- Closes the back of a toy robot's head and carries its jaw gearbox.
- Datum: jaw axis at mid-width; x to the robot's left, y up, z forward. The front shell meets it at z = 0, up to 73 mm wide, from y = -30 to 52.
- Front shell's screw posts, for 2.6 mm screws: (±26.5, 26) ending at z = 10, and (±27, -9) ending at z = 3.
- Gearbox: reaches z = -12.5; two posts for 2.2 mm screws end at z = -14, at (-4, 13.5) and (-9, 41.6). It must sit in line with the jaw axis.
- Jaw stems of 7 mm turn at x = ±30 to ±37.5.
- Neck: a flat waist of 20 x 14 mm, 4.3 mm long, from y = -30.3 to -26; it must not turn in the head.
- Antenna: a 5 mm waist in the crown, pulled with 70 N.
- Indoor toy, 60,000 a year.

Neck, jaw stems and antenna all cross the joint between the shells, so I form half of each seat here and let the front shell close it. This is an ABS injection moulding for one straight pull, with 2.2 mm walls and 1.5 degrees of lean.

If the round ports simply ran on through the tongue, it would catch on the mould's core: over its height they close in by 0.2 mm a side at the jaw stems and 0.1 mm at the neck. So the gaps in the tongue run straight up, 7.24 mm wide at the stems and 20.16 mm at the neck, as the antenna's does, and nothing needs a moving core.

The floor is thickened to 4.3 mm and level inside, so that the neck's flanges grip it and its flat waist is keyed. A tongue 1.2 mm high lines the shell up with the front.

All six screws enter from behind through deep wells. Each head bears on a seat 1.5 mm thick right at its post, so 8 mm screws do for the shell although the posts end deep inside the head. The two gearbox wells end in collars 1.2 mm high, which centre the posts and so place the gearbox on the jaw axis.

The part in CadQuery (millimetres):

```python
"""Head rear."""

import math
import cadquery as cq

FRONT, REAR = 1, -1
WALL = 2.2
DRAFT, SKIN_DRAFT, BORE_DRAFT = 1, 1.5, 0.6  # walls lean so that they leave the mould
PLAY = 0.12
LIP_H, LEAD_IN = 1.2, 0.3  # tongue between two shells, chamfer on holes and pegs
BIG, SMALL = 2.6, 2.2
SCREW_SEATS = {BIG: (2.05, 2.9, 5.4, 5.4), SMALL: (1.75, 2.5, 4.5, 4.7)}
SEAT, WELL_WALL = 1.5, 1.2
DOWEL_PLAY = 0.03
NEST_H = 1.2
NECK_W = 23
NECK_DEPTH = 17
NECK_WAIST = (20, 14)
HEAD_ROWS = [(-30, 4, 3.6), (-29.2, 11.5, 10.5), (-26.7, 19.8, 18), (-22.2, 27.8, 25), (-17.4, 32.4, 29.3), (-12.5, 35, 31.6), (-5, 36.3, 32.8), (10, 35.8, 33),
             (26, 34.6, 32.6), (37, 32.6, 31), (44.5, 28, 27.3), (49, 19.5, 19.5), (50.9, 10.5, 10.5), (51.6, 2, 2)]
HEAD_TOP, HEAD_FLOOR, HEAD_SEAT = 51.6, -30.3, -26
EAR_X = 39.5
CAP_STEM = 7
CAP_STEM_X = 30
HEAD_SCREWS = {joint: [(x, y), (-x, y)] for x, y, joint in ((26.5, 26, 10), (27, -9, 3))}  # by where wells and bosses meet
STALK_WAIST = 5
BOX_MOUNTS = [(-4, 13.5), (-9, 41.6)]
BOX_MOUNT_Z = -14


def tan(angle):
    return math.tan(math.radians(angle))


def cone(spot, diameter, z0, z1, lean=DRAFT):
    base, high = cq.Plane(origin=(*spot, z0), xDir=(0, 1, 0), normal=(0, 0, z1 - z0)), abs(z1 - z0)
    if lean:
        body = cq.Solid.makeCone(diameter / 2, diameter / 2 - high * tan(lean), high)
    else:
        body = cq.Solid.makeCylinder(diameter / 2, high)
    return body.moved(base.location)


def lead_in(spot, diameter, z, way):
    """The chamfer at the mouth of a hole that runs from z that way."""
    return cone(spot, diameter + 2 * LEAD_IN, z, z + math.copysign(1.5 * LEAD_IN, way), 45)


def half_ring(y, half, depth, fullness, lean, side):
    """Half of a level section: fullness 2 is an ellipse, 4 nearly square. Its flanks lean in from the parting."""
    turns = [k * math.pi / 400 for k in range(401)]
    rises = [abs(math.sin(t)) ** (2 / fullness) if 0 < k < 400 else 0 for k, t in enumerate(turns)]
    fine = [cq.Vector((half - lean * r) * math.copysign(abs(math.cos(t)) ** (2 / fullness), math.cos(t)), y, side * depth * r) for t, r in zip(turns, rises)]
    run = [0]
    for a, b in zip(fine, fine[1:]):
        run.append(run[-1] + (b - a).Length)
    points = [fine[0]]
    for k in range(1, 12):
        s = run[-1] * k / 12
        i = max(n for n, length in enumerate(run) if length <= s)
        points.append(fine[i] + (fine[i + 1] - fine[i]) * ((s - run[i]) / (run[i + 1] - run[i])))
    points.append(fine[-1])
    ways = [cq.Vector(-lean, 0, way * side * depth).normalized() * (run[-1] / 12) for way in (1, -1)]
    return cq.Edge.makeSpline(points, tangents=ways, parameters=list(range(13)), scale=False)


def sculpted(rows, fullness, inset=0, side=0, lean=0, count=26):
    """A smooth body through rows, whole or the half on one side; fullness gives each section's by its height."""
    meridian, sections = cq.Edge.makeSpline([cq.Vector(half, y, depth) for y, half, depth in rows]), []
    for k in range(count + 1):
        at, way = meridian.positionAt(k / count), meridian.tangentAt(k / count)
        out = cq.Vector(way.y, -way.x, 0).normalized()
        half, depth = at.x - inset * out.x, at.z - inset * out.x
        size = at.y - inset * out.y, half, depth, fullness(at.y), min(tan(lean) * depth / max(out.x, 0.12), 0.3 * half)
        edges = [half_ring(*size, s) for s in ((side,) if side else (FRONT, REAR))]
        if side:
            edges.append(cq.Edge.makeLine(edges[0].endPoint(), edges[0].startPoint()))
        sections.append(cq.Wire.assembleEdges(edges))
    return cq.Solid.makeLoft(sections)


def add_wells(shell, spots, screw, joint, skin, within, nest=False):
    """Screw wells that reach in from the skin to the joint; nest gives each a collar that centres the boss."""
    _, hole, boss, bore = SCREW_SEATS[screw]
    way = math.copysign(1, joint - skin)
    end = joint + way * NEST_H * nest
    for spot in spots:
        body = cq.Workplane(obj=cone(spot, bore + 2 * WELL_WALL, end, skin, -BORE_DRAFT))
        shell = (
            shell.union(body.intersect(cq.Workplane(obj=within)))
            .cut(cone(spot, bore, joint - way * SEAT, skin - 3 * way, -BORE_DRAFT))
            .cut(cone(spot, hole, joint, skin, 0))
        )
        if nest:
            seat = boss + 2 * DOWEL_PLAY
            shell = shell.cut(cone(spot, seat, joint, end, -BORE_DRAFT)).cut(lead_in(spot, seat, end, -way))
    return shell


def head_skin(side, inset=0):
    return sculpted(HEAD_ROWS, lambda y: 2.95 + 0.55 * math.tanh((y + 13) / 7) - 0.9 * (max(y, 38) - 38) ** 2 / 185, inset, side, SKIN_DRAFT)


def rim(inset):
    """The rear shell's outline at the parting."""
    return cq.Workplane(obj=head_skin(REAR, inset)).faces(">Z").val().outerWire()


def past_lip(x, y, width, height):
    """The sides of all ports run straight past the lip, so that it leaves the mould's core."""
    return cq.Workplane(origin=(x, y, 0)).box(width, height, LIP_H + 0.2, centered=(True, True, False))


def head_shell():
    """Wall, lip, the ear bearings and the neck's seat."""
    shell = cq.Workplane(obj=head_skin(REAR))
    for s in (1, -1):
        bearing = (
            cq.Workplane("XY")
            .polyline([(s * 33, 0), (s * 33, 5.5), (s * (EAR_X - 2.5), 5.5), (s * (EAR_X - 2.2), 0)])
            .close()
            .revolve(180, (0, 0, 0), (-1, 0, 0))
        )
        shell = shell.union(bearing)
    half_space = cq.Workplane(origin=(0, 0, -300)).box(600, 600, 300, centered=(True, True, False))
    neck = (
        cq.Workplane("XZ", origin=(0, HEAD_FLOOR, 0))
        .slot2D(NECK_W, NECK_DEPTH)
        .extrude(HEAD_FLOOR - (HEAD_SEAT - 2))
        .intersect(half_space)
    )
    shell = shell.union(neck)

    # leaves a level floor
    floor = HEAD_SEAT - 0.02
    room = (
        cq.Workplane("YZ")
        .polyline([(floor, 0), (60, 0), (60, -40), (floor + 40 * tan(BORE_DRAFT), -40)])
        .close()
        .extrude(60, both=True)
    )
    shell = shell.cut(cq.Workplane(obj=head_skin(REAR, WALL)).intersect(room))

    lip = cq.Solid.extrudeLinear(rim(WALL - 0.95), [rim(WALL - 0.03)], cq.Vector(0, 0, LIP_H))
    shell = shell.union(cq.Workplane(obj=lip))

    # A round waist with a point toward the front, which keys it
    r = STALK_WAIST / 2 + 0.05
    c = r / math.sqrt(2)
    y0, y1 = HEAD_TOP - 5, HEAD_TOP + 2
    stalk_port = (
        cq.Workplane("XZ", origin=(0, y0, 0))
        .moveTo(c, c)
        .threePointArc((0, -r), (-c, c))
        .lineTo(0, r * math.sqrt(2))
        .close()
        .extrude(y0 - y1)
    )
    shell = shell.cut(stalk_port).cut(past_lip(0, (y0 + y1) / 2, 2 * r, y1 - y0))

    y0, y1 = HEAD_FLOOR - 2, HEAD_SEAT + 1
    length, width = NECK_WAIST[0] + 2 * 0.08, NECK_WAIST[1] + 2 * 0.08
    neck_port = cq.Workplane("XZ", origin=(0, y0, 0)).slot2D(length, width).extrude(y0 - y1)
    shell = shell.cut(neck_port).cut(past_lip(0, (y0 + y1) / 2, length, y1 - y0))

    r = CAP_STEM / 2 + PLAY
    x0, x1 = CAP_STEM_X - 1, EAR_X
    for s in (1, -1):
        ear_port = cq.Workplane("YZ", origin=(s * x0, 0, 0)).circle(r).extrude(s * (x1 - x0))
        shell = shell.cut(ear_port).cut(past_lip(s * (x0 + x1) / 2, 0, x1 - x0, 2 * r))
    return shell


# The back of the head carries the gearbox. All six screws go in from behind, so that it comes off with the jaw in place
shell = head_shell()
within = head_skin(0, WALL / 2)
for joint, spots in HEAD_SCREWS.items():
    shell = add_wells(shell, spots, BIG, joint, -35, within)
shell = add_wells(shell, BOX_MOUNTS, SMALL, BOX_MOUNT_Z, -35, within, nest=True)

result = shell
```
